This part keeps one rotor of a 117 g toy quadcopter off walls and furniture. We need 800,000 a year.

Take the rotor axis as origin, x outward along the arm, and z = 0 at the seat on the arm's end.

- Seat: three bosses at radius 10.5 mm. Those at ±66° have 2.1 mm holes, open for 8.7 mm. The one at 0° has a pilot for a 1.7 mm tapping screw.
- Propeller: sweeps a radius of 67.6 mm. Its blades are at least 12.5 mm above the seat inboard and about 16 mm at the tips.
- Room: up to 95 mm from the axis.

Walls come from the outer side, across about 90° centred on x. The target is contact at 1 m/s, which is 59 mJ on one guard. Every gram shortens the flight. Use is indoors and in dry weather outside.

The guard must yield and spring back without weighing much, so it is moulded in PP. A rail 1.5 mm thick and 3.8 mm high runs at 78 mm radius over 87°, 9.7 mm outside the blade tips. Its ends turn inward so that they do not catch.

Three spokes carry it. They are 5 mm deep and 2.5 mm wide at the root, because depth resists the rail being pushed up into the blades. They stay low under the propeller and rise mostly near the rail. Each narrows above and below its widest line, where the mould parts.

The foot is 4 mm thick. Two 1.9 mm pegs locate it and stop it turning, so one screw is enough.

The 59 mJ target is missed. A spoke is estimated to reach the blade at about 11 mJ, still to be tested. The rail's top also lies just below the blade tips, so it stops a wall but not an edge at blade height.

The model, in CadQuery:

```python
"""Guard."""

import math
import cadquery as cq

SCREW_CLEAR = 1.9
FOOT_R = 10.5
FOOT_W = 3.4
FOOT_T = 4
FOOT_ANGLE = 66
PEG_D, PEG_H = 1.9, 4
RAIL_R, RAIL_Z, RAIL_W, RAIL_H, RAIL_ANGLE, HOOK = 78, 13.6, 1.5, 3.8, 43.5, 3.4
SPOKE_ANGLE, SPOKE_ROOT, SPOKE_TIP, SPOKE_BACK, SPOKE_BELLY = 34.5, 2.5, 1.9, 1.1, 0.85
SPOKE_RISE = [(0, 1.1, 4.2), (12, 1.1, 4.2), (35, 2, 4.1), (55, 4.4, 3.3), (68, 8.4, 2.2), (RAIL_R, RAIL_Z, 1.3), (88, 19, 1.3)]


def polar(r, degrees):
    return cq.Vector(r * math.cos(math.radians(degrees)), r * math.sin(math.radians(degrees)), 0)


def table_at(rows, x):
    """A table's values at x, on smooth curves through its rows that run out level at both ends."""
    if x >= rows[-1][0]:
        return rows[-1][1:]
    k = max(i for i, row in enumerate(rows) if row[0] <= x)
    a, b = rows[k], rows[k + 1]
    step, t = b[0] - a[0], (x - a[0]) / (b[0] - a[0])

    def rise(i, c):
        return step * (rows[i + 1][c] - rows[i - 1][c]) / (rows[i + 1][0] - rows[i - 1][0]) if 0 < i < len(rows) - 1 else 0

    return [(1 - t) ** 2 * ((1 + 2 * t) * a[c] + t * rise(k, c)) + t * t * ((3 - 2 * t) * b[c] + (t - 1) * rise(k + 1, c)) for c in range(1, len(a))]


def make_foot():
    """Arc-shaped foot with a screw eye's boss and two pegs."""
    outer, inner = FOOT_R + FOOT_W / 2, FOOT_R - FOOT_W / 2
    start = polar(outer, -FOOT_ANGLE)

    def end(side):
        return polar(FOOT_R, side * FOOT_ANGLE) + polar(FOOT_W / 2, side * (FOOT_ANGLE + 90))

    return (
        cq.Workplane("XY")
        .moveTo(start.x, start.y)
        .threePointArc((outer, 0), polar(outer, FOOT_ANGLE))
        .threePointArc(end(1), polar(inner, FOOT_ANGLE))
        .threePointArc((inner, 0), polar(inner, -FOOT_ANGLE))
        .threePointArc(end(-1), start)
        .close()
        .extrude(FOOT_T)
        .moveTo(FOOT_R, 0)
        .circle(FOOT_W / 2 + 0.5)
        .extrude(FOOT_T)
        .pushPoints([polar(FOOT_R, a).toTuple() for a in (-FOOT_ANGLE, FOOT_ANGLE)])
        .circle(PEG_D / 2)
        .extrude(-PEG_H)
        .faces("<Z")
        .edges()
        .chamfer(0.3)
    )


def make_spoke(side):
    """A deep spoke, rising from the foot to the rail."""
    root = polar(FOOT_R, side * FOOT_ANGLE) if side else cq.Vector(FOOT_R + 1.8, 0, 0)
    way = polar(RAIL_R, side * SPOKE_ANGLE) - root
    sections = []
    for k in range(8):
        at, half = root + way * (k / 7), (SPOKE_ROOT + (SPOKE_TIP - SPOKE_ROOT) * k / 7) / 2
        rise, back = table_at(SPOKE_RISE, at.Length)
        plane = cq.Plane(origin=at + cq.Vector(0, 0, rise), xDir=cq.Vector(-way.y, way.x, 0), normal=way)
        section = (
            cq.Workplane(plane)
            .moveTo(-half, 0)
            .threePointArc((0, -SPOKE_BELLY), (half, 0))
            .lineTo(SPOKE_BACK / 2, back - 0.4)
            .threePointArc((0, back), (-SPOKE_BACK / 2, back - 0.4))
            .close()
        )
        sections.append(section.val())
    return cq.Workplane(obj=cq.Solid.makeLoft(sections))


def make_rail():
    """The rail, with turned-in ends."""

    def hook(side, turn):
        return polar(RAIL_R - HOOK, side * RAIL_ANGLE) + polar(HOOK, side * (RAIL_ANGLE + turn))

    tip = hook(1, 80)
    path = (
        cq.Workplane("XY", origin=(0, 0, RAIL_Z))
        .moveTo(tip.x, tip.y)
        .threePointArc(hook(1, 40), hook(1, 0))
        .threePointArc((RAIL_R, 0), hook(-1, 0))
        .threePointArc(hook(-1, 40), hook(-1, 80))
    )
    plane = cq.Plane(origin=tip + cq.Vector(0, 0, RAIL_Z), xDir=(0, 0, 1), normal=polar(1, RAIL_ANGLE + 80 - 90))
    profile = cq.Sketch().rect(RAIL_H, RAIL_W).vertices().fillet(0.6)
    return cq.Workplane(plane).placeSketch(profile).sweep(path)


def make_guard():
    """Foot with two pegs and a screw eye, three deep rising spokes, and a rail with turned-in ends. Origin on the rotor axis."""
    body = make_foot()
    for side in (-1, 0, 1):
        body = body.union(make_spoke(side))
    body = body.union(make_rail())
    eye = cq.Workplane("XY").moveTo(FOOT_R, 0).circle(SCREW_CLEAR / 2).extrude(FOOT_T)
    return body.cut(eye)


result = make_guard()
```
